The goods compartment of a hotel robot needs a smooth inner lining that can be wiped out and holds liquid. It carries 10 kg, on a loose tray of 316 x 330.

Take the floor under the robot's middle as zero, with y forward; the compartment opens toward -y. A steel shelf supports it from below at z 676, with a foam strip 4.5 thick across it at y 115. Side frames stand at x ±175. Their front flanges face the opening at y -169 and have M4 threads at x ±188, z 715 and 945. The deck above lies at z 986, and a camera looks down through it at x 0, y -10, with a 12 mm barrel. Cables climb beyond y 171. A foam seal on the panel below the opening presses against the lining's front edge at y -172. One per robot, 3,000 robots a year.

Liquid and wiping call for a box without joints, so it is one ABS moulding, 3 thick, drawn out through its mouth. A folded box would have seams in the corners. The main edges have R20 outside, and the back is rounded too, so a cloth reaches everywhere.

The box is 336 wide and 306 high outside at the mouth, and 337 deep. Over that depth, 0.6 degrees of draft take about 3.5 mm from each wall. The floor therefore rests on the shelf at the front and rises toward the back. At y 115 it stands 3 mm up and squeezes the foam strip, which supports it there. The slope also leads a spill forward, to the sealed edge.

A flange 396 wide lies on the frames and takes four M4 screws. The 13 mm camera hole in the roof lies across the pull, so it is drilled afterwards and saves a slide.

CAD program (build123d, mm):

```python
"""Bay liner."""

import functools
from build123d import *

HALF_L = 260
WALL = 3  # of box and flange
DRAFT = 0.6  # degrees
COVE = WALL / 2
SEAM_Y = 172  # the mouth lies at y -172
BAY_W, BAY_Z, BAY_BACK_Y, BAY_R, BAY_FLANGE_W = 336, (676, 982), 165, 20, 396
BAY_SCREW_X, BAY_SCREW_Z, BAY_CAMERA_Y = 188, (715, 945), -10
CUT, KEEP = Mode.SUBTRACT, Mode.INTERSECT


def at_y(y):
    """Sketch plane with (x, z); it extrudes toward -y."""
    return Plane.XZ.offset(-y)


def at_z(z):
    return Plane.XY.offset(z)


def both(half):
    return (-half, half)


def pads(plane, centres, width, height, radius=0):
    """Rectangles; a radius of half the height makes them ovals."""
    with BuildSketch(plane) as sketch:
        with Locations(*centres):
            if radius >= height / 2:
                SlotOverall(width, height)
            elif radius:
                RectangleRounded(width, height, radius)
            else:
                Rectangle(width, height)
    return sketch.sketch


def discs(plane, centres, diameter):
    with BuildSketch(plane) as sketch:
        with Locations(*centres):
            Circle(diameter / 2)
    return sketch.sketch


@functools.cache
def liner_body(inset):
    z0, z1 = BAY_Z
    with BuildPart() as body:
        extrude(pads(at_y(-SEAM_Y), [(0, (z0 + z1) / 2)], BAY_W - 2 * inset, z1 - z0 - 2 * inset, BAY_R - inset), inset - SEAM_Y - BAY_BACK_Y, taper=DRAFT)
        fillet(body.faces().sort_by(Axis.Y)[-1].edges(), 12 - inset)
    return body.part


drilled = True

z0, z1 = BAY_Z
with BuildPart() as liner:
    add(liner_body(0))
    extrude(pads(at_y(-SEAM_Y), [(0, (z0 + z1) / 2)], BAY_FLANGE_W, z1 - z0 + 4 * COVE), -WALL)
    fillet(liner.faces().filter_by(Axis.Y).sort_by(Axis.Y)[1].inner_wires()[0].edges(), COVE)
    extrude(pads(at_y(-SEAM_Y), [(0, (z0 + z1 + 1) / 2)], BAY_FLANGE_W, z1 - z0 + 1.4, 3), -2 * HALF_L, mode=KEEP)
    add(liner_body(WALL), mode=CUT)
    extrude(discs(at_y(-SEAM_Y), [(x, z) for x in both(BAY_SCREW_X) for z in BAY_SCREW_Z], 4.5), -WALL, mode=CUT)
    if drilled:
        extrude(discs(at_z(z1), [(0, BAY_CAMERA_Y)], 13), -10, mode=CUT)  # for the bay camera

result = liner.part
```
